This part holds the thigh in a knee-stretching trainer and carries both knee hinges. Datum: middle of the knee axis, x toward the hip, z up.

It slides on a board (top at z = -57.5, 3 thick) with a 10 mm slot along x. M5 x 16 coach bolts at x = 35 and 130 clamp it: heads 13.5 x 3.3, necks 5.4 square x 4.

At y = ±103 sits a toothed ring, 86 across. It has a spigot 80.5 x 4 deep, eight notches 2.05 wide, and four 3.5 x 25 screws on radius 15.5; notches and screws start 7.5 degrees above x. Its underside has a cup 21.6 x 6 deep and ridges 3 deep between radii 20.8 and 34.2. A pin's hexagon head, 13 x 5.3, must be kept from turning under the cup. Either ring may bring 42 N m.

The leg is 137 wide, plus a 6 mm liner. Straps 30 wide leave at x = -63 and 90, z = 3. We need 3,000 a year.

The leg and its liner need 149 mm inside. A wall of 3.5 makes the sunk middle of the trough 78 in outside radius; a raised border at 82 stiffens its edge. Rims are rounded 1.5 because skin may touch them.

I mould it in PC-ABS, which is tough and takes this shape in one shot. A slide on each side forms the hinge drum and strap slots.

Each drum is 86 across, with a 2.6 wall and eight ribs that enter the ring's notches. At 42 N m and radius 39, each rib takes about 135 N, so the screws need only hold the ring down. The ribs are cut back under the ring's cup and ridges, and a hexagonal pocket keys the pin's head.

Below, two 19 mm bosses with cross ribs 48 long stand on the board. Their 9.6 mm pegs run in its slot. The bolt heads sink level with the trough's floor, under the liner, and square holes stop the bolts turning. The strap slots are 34 wide, with rounded lips.

CAD program (CadQuery, mm):

```python
"""Thigh shell. Its origin lies on the trough's axis, 26 above the knee axis; BOARD_TOP, KNEE_Z and TROUGH_Z are heights above the floor."""

import math
import cadquery as cq

BOARD_TOP = 18.5
BOARD_BOLTS = [(35, 0), (130, 0)]
COACH_HEAD = (13.5, 3.3)
COACH_NECK = (5.4, 4)
KEEL_D, KEEL_B, KEEL_FLOOR, KEEL_PEG = 19, 48, 5.7, (9.6, 2.5)  # at each bolt the shell stands on a boss and a cross rib
KNEE_Z = 76
TROUGH_R, TROUGH_Z, TROUGH_FLARE, SHELL_WALL, RIM_R = 82, 102, 2, 3.5, 1.5
AXIS_Z, DECK_Z = KNEE_Z - TROUGH_Z, BOARD_TOP - TROUGH_Z
SHELL_SIDE = [(-73, -94), (-103, -37, 40), (-103, 5, 34), (-15, 20, 150), (171, 17, 72), (168, -94)]
PANEL_DEPTH, PANEL_BEVEL = 4, 5
PANEL = [(-60, 0, 80), (-90, -122, 20), (147, -122, 50), (147, 122, 50), (-90, 122, 20)]  # x, and the way round the trough
PANEL_SEAM = (38, 122)  # the border's spline begins under the wall of a hinge boss
SLOT_H = 4
KNEE_SLOT_X, THIGH_STRAP_X, SLOT_Z, SHELL_SLOT_W, SLOT_LIP_R = -63, 90, -23, 34, 1.5
HINGE_R, BOSS_W, BOSS_WALL = 43, 103, 2.6
BOSS_RIBS, BOSS_RIB_T, RING_SCREW_R = 8, 1.7, 15.5
CUP_D = 21.6
CUP_FLOOR = (-6, -3)
PEG_R = 27.5
PEG_D = 12
GROOVE_B = PEG_D + 0.5
GROOVE_FLOOR = (-3, -1)
GROOVE_WALL = 1.65
KNEE_RANGE = (-135, 30)
STOP_TURN = -sum(KNEE_RANGE) / 2
PIN_HEAD = (13, 5.3)
PIN_SEAT_W = BOSS_W + CUP_FLOOR[0]
REACH = 300


def sin(degrees):
    return math.sin(math.radians(degrees))


def cos(degrees):
    return math.cos(math.radians(degrees))


def tan(degrees):
    return math.tan(math.radians(degrees))


def polar(r, degrees):
    return r * cos(degrees), r * sin(degrees)


def outline(corners):
    """A closed outline through corners (x, y) or (x, y, radius)."""
    anticlockwise = sum(a[0] * b[1] - a[1] * b[0] for a, b in zip(corners, [*corners[1:], corners[0]])) > 0
    points = [cq.Vector(c[0], c[1], 0) for c in (corners if anticlockwise else corners[::-1])]
    face = cq.Face.makeFromWires(cq.Wire.makePolygon(points, close=True))
    for x, y, radius in (c for c in corners if len(c) == 3):
        corner = min(face.Vertices(), key=lambda v: (v.Center() - cq.Vector(x, y, 0)).Length)
        face = face.fillet2D(radius, [corner])
    return face


def mirrored(half):
    """The corners of a symmetric outline from those of its right half."""
    return [*half, *((-c[0], *c[1:]) for c in reversed(half))]


def prism(face, plane, length):
    """Extrudes an outline laid on a plane along the plane's normal."""
    return cq.Solid.extrudeLinear(face.moved(cq.Location(plane)), plane.zDir * length)


def downward(z):
    """A workplane at that height, facing down."""
    return cq.Workplane(cq.Plane((0, 0, z), (1, 0, 0), (0, 0, -1)))


def turned(profile):
    """Revolves corners (radius, height) about the Z axis."""
    return cq.Workplane("XZ").polyline(profile).close().revolve(360, (0, 0, 0), (0, 1, 0))


def post(diameter, start, end, draft, at=((0, 0),)):
    """A round boss or hole of that diameter at its start."""
    height = abs(end - start)
    cone = cq.Solid.makeCone(
        diameter / 2,
        diameter / 2 - height * tan(draft),
        height,
        cq.Vector(0, 0, start),
        cq.Vector(0, 0, 1 if end > start else -1),
    )
    return cq.Compound.makeCompound([cone.moved(cq.Location(cq.Vector(x, y, 0))) for x, y in at])


def trough_section(radius, top=40):
    x, z = polar(radius, -TROUGH_FLARE)
    wide = x + (top - z) * tan(TROUGH_FLARE)
    return (
        cq.Workplane("YZ", origin=(-REACH, 0, 0))
        .moveTo(-x, z)
        .threePointArc((0, -radius), (x, z))
        .lineTo(wide, top)
        .lineTo(-wide, top)
        .close()
    )


def panel_edge(radius, inward):
    """The border of the sunk panel, moved inward and laid round the trough at that radius."""
    edge, count, points = outline(PANEL).outerWire(), 160, []
    side = 1 if edge.positionAt(0).cross(edge.tangentAt(0)).z > 0 else -1
    places = [edge.positionAt(k / count) for k in range(count)]
    first = min(
        range(count),
        key=lambda k: math.hypot(abs(places[k].x) - PANEL_SEAM[0], abs(places[k].y) - PANEL_SEAM[1]),
    )
    for k in [*range(first, count), *range(first)]:
        along = edge.tangentAt(k / count)
        p = places[k] + cq.Vector(-along.y, along.x, 0) * (side * inward)
        points.append(cq.Vector(p.x, radius * math.sin(p.y / TROUGH_R), -radius * math.cos(p.y / TROUGH_R)))
    return cq.Edge.makeSpline(points, periodic=True, parameters=[float(k) for k in range(count + 1)])


def trough(depth):
    """All that lies inside the shell's skin, that far under its outside: a raised border round a sunk panel."""
    r, slope = TROUGH_R - depth, PANEL_BEVEL / PANEL_DEPTH
    shift = -depth * tan(math.degrees(math.atan(1 / slope)) / 2)
    bevel = cq.Face.makeRuledSurface(
        panel_edge(r + 1.5, shift - 1.5 * slope),
        panel_edge(r - PANEL_DEPTH - 1.5, shift + PANEL_BEVEL + 1.5 * slope),
    )
    layer = trough_section(r + 0.8).extrude(2 * REACH).cut(trough_section(r - PANEL_DEPTH).extrude(2 * REACH))
    panel = min(layer.solids().val().split(bevel).Solids(), key=lambda piece: piece.BoundingBox().xlen)
    return trough_section(r).extrude(2 * REACH).cut(panel)


def hinge_boss():
    """The drum on the shell's near side, with its ribs, hub and screw bosses."""
    root, bore, hub = 36, HINGE_R - BOSS_WALL, PIN_SEAT_W - 0.2
    screws = [polar(RING_SCREW_R, STOP_TURN + 45 + 90 * k) for k in range(4)]
    under, half = BOSS_W + GROOVE_FLOOR[0] - 0.5, GROOVE_B / 2 + GROOVE_WALL + 0.4
    lean = (BOSS_W - root) * tan(1)
    boss = (
        cq.Workplane("XY", origin=(0, 0, root))
        .polarArray(bore / 2 + 3.2, STOP_TURN, 360, BOSS_RIBS)
        .rect(bore - 4.5, BOSS_RIB_T + 2 * (BOSS_W - root) * tan(0.6))
        .extrude(BOSS_W - root, taper=0.6)
        .cut(post(CUP_D + 4, BOSS_W, hub, 1))
        .cut(turned([(PEG_R - half - 1.6, BOSS_W), (PEG_R - half - 1.4, under), (PEG_R + half, under), (PEG_R + half + 0.2, BOSS_W)]))
        .union(post(7.4, BOSS_W, root, -0.5, screws))
        .union(post(PIN_HEAD[0] + 6.4, hub, root, -0.8))
        .union(turned([(bore - lean * 0.6, root), (HINGE_R + lean * 0.6, root), (HINGE_R, BOSS_W), (bore, BOSS_W)]))
        .cut(post(4.4, BOSS_W, BOSS_W - 11, 0.6, screws))
        .cut(post(3, BOSS_W - 11, root, 0.5, screws))
    )
    key = (
        downward(hub)
        .polygon(6, (PIN_HEAD[0] + 0.35) / cos(30))
        .extrude(hub - (PIN_SEAT_W - PIN_HEAD[1] - 0.3), taper=0.8)
    )
    boss = boss.cut(key)  # it keys the pivot pin's head
    boss = boss.cut(post(PIN_HEAD[0] - 0.4, hub, root, 0.5))
    return boss.rotate((0, 0, 0), (1, 0, 0), 90).translate((0, 0, AXIS_Z))


SLOTS_X = (KNEE_SLOT_X, THIGH_STRAP_X)
COACH_SEAT = DECK_Z + KEEL_FLOOR


def slot_section():
    """A pair of strap slots; the lip over which the strap turns down is rounded."""
    low, high = SLOT_Z - SLOT_H / 2, SLOT_Z + SLOT_H / 2
    lip = math.sqrt((TROUGH_R - PANEL_DEPTH) ** 2 - (low - SLOT_LIP_R) ** 2) + 0.1
    return outline(mirrored([(lip, low, SLOT_LIP_R), (lip, low - SLOT_LIP_R - 0.2), (TROUGH_R, low - SLOT_LIP_R - 0.2), (TROUGH_R, high)]))


def shell_body():
    """The thigh shell before it is hollowed."""
    boss, belly = hinge_boss(), 10 - TROUGH_R
    body = trough(0).intersect(prism(outline(SHELL_SIDE), cq.Plane.named("XZ", (0, REACH, 0)), 2 * REACH))
    for x in SLOTS_X:
        body = body.cut(prism(slot_section(), cq.Plane.named("YZ", (x - SHELL_SLOT_W / 2, 0, 0)), SHELL_SLOT_W))
    ribs = downward(belly).pushPoints(BOARD_BOLTS).rect(2.6, KEEL_B).extrude(belly - DECK_Z, taper=0.6)
    return (
        body.union(boss)
        .union(boss.mirror("XZ"))
        .union(post(KEEL_D, DECK_Z, belly, -1, BOARD_BOLTS))
        .union(post(KEEL_PEG[0], DECK_Z, DECK_Z - KEEL_PEG[1], 1, BOARD_BOLTS))
        .union(ribs)
    )


def shell_room():
    """The trough, and under the liner a seat for each coach bolt's head and square neck."""
    necks = (
        downward(COACH_SEAT)
        .pushPoints(BOARD_BOLTS)
        .rect(COACH_NECK[0] + 0.3, COACH_NECK[0] + 0.3)
        .extrude(COACH_NECK[1] + 0.3, taper=0.6)
    )
    return (
        trough(SHELL_WALL)
        .union(post(COACH_HEAD[0] + 0.5, COACH_SEAT, 10 - TROUGH_R, -1, BOARD_BOLTS))
        .union(necks)
        .union(post(5.4, COACH_SEAT, DECK_Z - KEEL_PEG[1], 0.5, BOARD_BOLTS))
    )


def rim_faces(part, side):
    """The faces in which a wall ends at its side outline."""
    fence = outline(side).outerWire()

    def on_fence(edge):
        p = edge.positionAt(0.4)
        return fence.distance(cq.Vertex.makeVertex(p.x, p.z, 0)) < 0.01

    return [face for face in part.faces().vals() if all(on_fence(edge) for edge in face.Edges())]


def border(faces):
    """The edges round a strip of faces."""
    edges = [edge for face in faces for edge in face.Edges()]
    return [edge for edge in edges if sum(edge.isSame(other) for other in edges) == 1]


shell = shell_body().cut(shell_room())
result = shell.newObject(border(rim_faces(shell, SHELL_SIDE))).fillet(RIM_R)
```
